This plate is the floor of a spraying multicopter's electronics bay and the lower chord of its frame. 200 a year; pesticide mist below.

Datum: centre, x right, y rearward, mm.
- Canopy flange above: 308 x 410 oval (superellipse, exponent 2.6), six M3 at (±148.5, 0), (±45, ±196).
- Arm clamps above: M4 at (±75, ±43.8), (±75, ±106.1), (±43.8, ±75), (±106.1, ±75). The last two sets enter threaded leg sockets below, which add M4 at (±126, ±75).
- Deck posts: M4 at (±106, ±20).
- Circuit board: M3 at (±45, 0), (0, ±46).
- Belly posts below, threaded M3, at (±110, ±48), (−68, −146 ±21.5), (−16, −146 ±21.5).
- Grommets: 20 mm at (±50, 145); 26 mm at (−68, −146), (−16, −146).
- Canopy, board and arms come off from above, with no spanner below.
- Each 54 mm wide arm clamp pulls with 1.5 kN in the plate's plane.

Every loaded neighbour bolts flat to this piece and the main load lies in its plane, so a flat sheet does the job. I take 2 mm 6061-T6, cut by laser: 46 holes and an oval rim come out of one cut, without tooling.

Across one clamp, 54 mm less two 5.4 mm holes leaves 43 mm. 1,500 N over 43 x 2 mm is 17 MPa, so strength is ample.

The rim follows the canopy's oval, so the flange is backed all round.

Screws that must come out from above need captive threads. Where the leg sockets lie below, they provide them, and the plate has plain 4.5 mm holes. The other eight arm bolts get 5.4 mm holes for self-clinching M4 nuts; canopy and board screws get 4.2 mm holes for M3 ones. The belly posts have their own threads and need only 3.4 mm clearance. The grommet holes are cut to the grommets' nominal sizes.

The model, in build123d:

```python
"""Base plate."""

import math
from collections import namedtuple
from build123d import *

ARM_ANGLES = (225, 315, 45, 135)
PLATE_T = 2
CLAMP_BOLT = 22  # from the tube's axis
CLAMP_R = (128 - 2 * CLAMP_BOLT, 128)  # its two saddles; the bolts stand in a square, two of them over each leg socket
SPACER_AT = (106, 20)
BODY_W, BODY_L = 154, 205
FULLNESS = 2.6
RIM_SCREWS = [(BODY_W - 5.5, 0), (5.5 - BODY_W, 0)] + [(x, y) for x in (-45, 45) for y in (-196, 196)]
BELLY_POSTS = [(x, y) for x in (-110, 110) for y in (-48, 48)]
INLETS = [(-68, -146), (-16, -146)]  # battery sockets
INLET_SCREW = 21.5
INLET_POSTS = [(x, y + s * INLET_SCREW) for x, y in INLETS for s in (-1, 1)]  # they take the plugs' force past the belly
GROMMETS = [(-50, 145), (50, 145)]
GROMMET_D, INLET_GROMMET_D = 20, 26
NUT_HOLE = {3: 4.2, 4: 5.4}  # self-clinching nuts
LEG_X = 121
LEG_Y = (CLAMP_R[1] - CLAMP_BOLT) * math.sqrt(0.5)  # under two clamp bolts
SOCKET_SCREWS = [(r + t) * math.sqrt(0.5) - LEG_X for r, t in zip(CLAMP_R, (-CLAMP_BOLT, CLAMP_BOLT))] + [5]
BOARD_SCREWS = [(45, 0), (-45, 0), (0, 46), (0, -46)]
PITCH = {3: 0.5, 4: 0.7, 5: 0.8, 6: 1, 8: 1.25}
CLEAR = {3: 3.4, 4: 4.5, 5: 5.5, 6: 6.4}
Z = (0, 0, 1)
DOWN = (0, 0, -1)
ON = (Align.CENTER, Align.CENTER, Align.MIN)
CUT = Mode.SUBTRACT
Bore = namedtuple("Bore", "at along d depth kind", defaults=["drill"])


def corners(x, y):
    return [(-x, -y), (x, -y), (x, y), (-x, y)]


def turned(x, y, angle):
    v = Vector(x, y).rotate(Axis.Z, angle)
    return v.X, v.Y


def through(points, d, top, depth=None, kind="drill"):
    return [Bore((x, y, top), DOWN, d, depth or top, kind) for x, y in points]


CLAMP_BOLTS = [turned(r, t, a) for a in ARM_ANGLES for r in CLAMP_R for t in (-CLAMP_BOLT, CLAMP_BOLT)]
LEG_BOLTS = [p for p in CLAMP_BOLTS if abs(abs(p[1]) - LEG_Y) < 1]
FREE_BOLTS = [p for p in CLAMP_BOLTS if p not in LEG_BOLTS]
PLATE_HOLES = (through(LEG_BOLTS + corners(*SPACER_AT) + corners(LEG_X + SOCKET_SCREWS[-1], LEG_Y), CLEAR[4], PLATE_T) + through(FREE_BOLTS, NUT_HOLE[4], PLATE_T)
               + through(BELLY_POSTS + INLET_POSTS, CLEAR[3], PLATE_T) + through(RIM_SCREWS + BOARD_SCREWS, NUT_HOLE[3], PLATE_T)
               + through(GROMMETS, GROMMET_D, PLATE_T) + through(INLETS, INLET_GROMMET_D, PLATE_T))


def rod(at, along, d, length, mode=Mode.ADD):
    with Locations(Plane(at, z_dir=along)):
        Cylinder(d / 2, length, align=ON, mode=mode)


def drill(holes):
    for h in holes:
        rod(h.at, h.along, h.d, h.depth, CUT)
        if h.kind == "tap":
            rod(h.at, h.along, h.d - PITCH[h.d], h.depth + 3 * PITCH[h.d], CUT)


def oval(w, front, rear, z=0):
    """The body's outline at one height: a full oval."""
    full = lambda v: math.copysign(abs(v) ** (2 / FULLNESS), v)
    turns = [math.radians(a) for q in range(0, 360, 90) for a in (q, q + 6, q + 17, q + 31, q + 45, q + 59, q + 73, q + 84)]
    points = [(w * full(round(math.sin(t), 9)), (rear - front) / 2 + (rear + front) / 2 * full(round(math.cos(t), 9)), z) for t in turns]
    return Face(Wire([Edge.make_spline(points, periodic=True)]))


with BuildPart() as plate:
    extrude(oval(BODY_W, BODY_L, BODY_L), PLATE_T, dir=Z)
    drill(PLATE_HOLES)

result = plate.part
```
